Eighteen of these coils drive a robot-joint motor, each on its own loose tooth, which makes 180,000 a year. A tooth carries 75.5 µWb and the coil must link 1.51 mWb, at 11 A of amplitude lasting and 37 A for 3 s. From the motor's axis, the wire may lie between 32.3 mm and a radius of 39.8 mm, and from 2.7 mm off the tooth's centreline. The next tooth, with the same coil, stands at 20°. Over each end of the 13.3 mm core the wire rides on a round saddle of radius 2.7 mm, centred 1 mm inside the core. At one end a circuit board, 1.2 mm thick, lies 5.9 mm beyond the core; its 1.4 mm holes are at 31.75 mm, 2.7 mm to one side, and at 40 mm, 5 mm to the other. Lasting heat is 115 °C.

Linking 1.51 mWb from 75.5 µWb takes 20 turns. Enamelled copper wire of 1 mm, with 0.95 mm of metal, fits them in three layers of seven, six and seven. Rated current is then 7.8 A rms on 0.71 mm², or 11 A/mm².

The layers nest in each other's grooves, 0.89 mm apart. That leaves 0.57 mm to the neighbouring coil at the closest; stacked square, it would be 0.03 mm.

The turns cross to their next place at the board's end, so the heads at the other end stay parallel. Crossing turns stand higher, so the outer layer is pressed flat for 2 mm there and keeps 0.3 mm off the board.

Both leads step aside by 1.05 mm, one inward and one outward, to line up with their holes. They end 0.5 mm beyond the board and are pointed by 0.3 mm to find the holes. There they are stripped of enamel and tinned, to be soldered.

CAD program (FreeCAD, mm):

```python
"""Stator coil."""

import FreeCAD as App
import Part
from FreeCAD import Vector
from math import radians, sin, tan

SHEET = 0.35
SHEETS = 38
STACK = SHEETS * SHEET
TOOTH_W = 4.4
SHOE_X = 31.8  # the shoe's back
LINER = 0.5
CROWN_H = 5.8
NOTCH_Y = 2.7
SADDLE_R = TOOTH_W / 2 + LINER
SADDLE_DROP = 1  # the centre of saddle and coil heads lies this far inside the stack
WINDOW_X = SHOE_X + LINER
POINT = 0.3  # lead-in on the wire's ends
WIRE_D, WIRE_PITCH = 1.0, 1.03  # 0.95 of copper under grade 1 enamel, drawn as one bare wire
LAYERS = (7, 6, 7)  # turns
NEST = WIRE_PITCH * sin(radians(60))
# At the board's end each turn crosses to the next, and runs on this far to clear the turns beneath
CROSSINGS = (0, 0, 0, 0, 0, 0, 0.8, 0.95, 0.15, 0.15, 0.15, 0.15, 0.6, 2.1, 1.2, 1.2, 1.2, 2, 2)
HEAD_FLAT = 2  # there the outer layer is pressed flat, and stays 0.3 off the board
LAST_TURN_LIFT = 0.75
LEAD_JOG, LEAD_R = 1.05, 2  # the leads step aside, one inward and one outward
START_RUN, END_RUN = (-0.5, 3.2), (0.3, 3.3)  # between these heights over the stack's end
LEAD_OUT = 0.5  # cut this far beyond the board
BOARD_T = 1.2
GLUE_LINE = 0.1  # between the board and what carries it
CABLE_BEND = 8.5
TERMINAL_CRIMP = (2.4, 2.8)
TERMINAL_GRIP = (3, 2.2)
TERMINAL_H = TERMINAL_CRIMP[1] + TERMINAL_GRIP[1]
PHASE_PLUG = (11.5, 14, 5.2)
BOARD_Z = PHASE_PLUG[2] / 2 + CABLE_BEND + TERMINAL_H
STACK_Z = BOARD_Z + BOARD_T + GLUE_LINE + CROWN_H
MIDDLE_Z = STACK_Z + STACK / 2


def leg(layer, place, side):
    """Where a wire lies in the slot on that side of its tooth."""
    return Vector(WINDOW_X + WIRE_D / 2 + place * WIRE_PITCH, side * (SADDLE_R + WIRE_D / 2 + layer * NEST), 0)


TURNS = [(layer, count - 0.5 - k if layer % 2 else k) for layer, count in enumerate(LAYERS) for k in range(count)]
START_LEAD = Vector(leg(0, 0, 1).x - LEAD_JOG, NOTCH_Y, 0)
END_LEAD = leg(*TURNS[-1], -1) + Vector(LEAD_JOG, 0, 0)


def lead_run(spot, in_slot, run):
    """The corners of a lead, from its tip at spot to the mouth of the slot."""
    tip = BOARD_Z - LEAD_OUT - MIDDLE_Z
    return [
        spot + Vector(0, 0, tip),
        spot - Vector(0, 0, STACK / 2 + run[1]),
        in_slot - Vector(0, 0, STACK / 2 + run[0]),
    ]


def line(start, end):
    """A straight edge."""
    return Part.LineSegment(start, end).toShape()


def tangent_arc(start, end, tangent):
    """An arc that leaves start along tangent and ends at end."""
    along = Vector(tangent).normalize()
    chord = end - start
    length = chord.Length
    chord.normalize()
    middle = start + (along + chord) * (length / (2 * (1 + along.dot(chord))))
    return Part.Arc(start, middle, end).toShape()


def fillet_polyline(points, radius):
    """The edges of a polyline with rounded corners."""
    edges = []
    start = points[0]
    for before, corner, after in zip(points, points[1:], points[2:]):
        u = (corner - before).normalize()
        v = (after - corner).normalize()
        setback = radius * tan(u.getAngle(v) / 2)
        arc_start, arc_end = corner - u * setback, corner + v * setback
        edges += [line(start, arc_start), tangent_arc(arc_start, arc_end, u)]
        start = arc_end
    return edges + [line(start, points[-1])]


def coil_path():
    """The wire's middle from the start lead to the end lead, with z = 0 halfway up the stack."""
    up = Vector(0, 0, 1)
    head = STACK / 2 - SADDLE_DROP
    legs = [leg(*turn, side) for turn in TURNS for side in (1, -1)]
    heights = [z for lift in CROSSINGS for z in (head, -head - lift)] + [head + LAST_TURN_LIFT]
    edges = fillet_polyline(lead_run(START_LEAD, legs[0], START_RUN) + [legs[0] + up * head], LEAD_R)
    for k, (here, there, z) in enumerate(zip(legs, legs[1:], heights)):
        if k:
            edges.append(line(here + up * heights[k - 1], here + up * z))
        if z < 0 and k // 2 >= sum(LAYERS[:-1]):
            across = (there - here).normalize() * (HEAD_FLAT / 2)
            crest = (here + there) * 0.5 + up * (z - ((there - here).Length - HEAD_FLAT) / 2)
            edges.append(tangent_arc(here + up * z, crest - across, up * -1))
            edges.append(line(crest - across, crest + across))
            edges.append(tangent_arc(crest + across, there + up * z, across))
        else:
            edges.append(tangent_arc(here + up * z, there + up * z, up * z))
    edges += fillet_polyline([legs[-1] + up * heights[-1]] + lead_run(END_LEAD, legs[-1], END_RUN)[::-1], LEAD_R)
    return Part.Wire(edges)


path = coil_path()
start = path.OrderedVertexes[0].Point
profile = Part.Wire(Part.makeCircle(WIRE_D / 2, start, Vector(0, 0, 1)))
coil = path.makePipeShell([profile], True, False)
tips = [e for e in coil.Edges if e.CenterOfMass.z < start.z + 0.01]
coil = coil.makeChamfer(POINT, tips)

result = coil
Part.show(result)
```
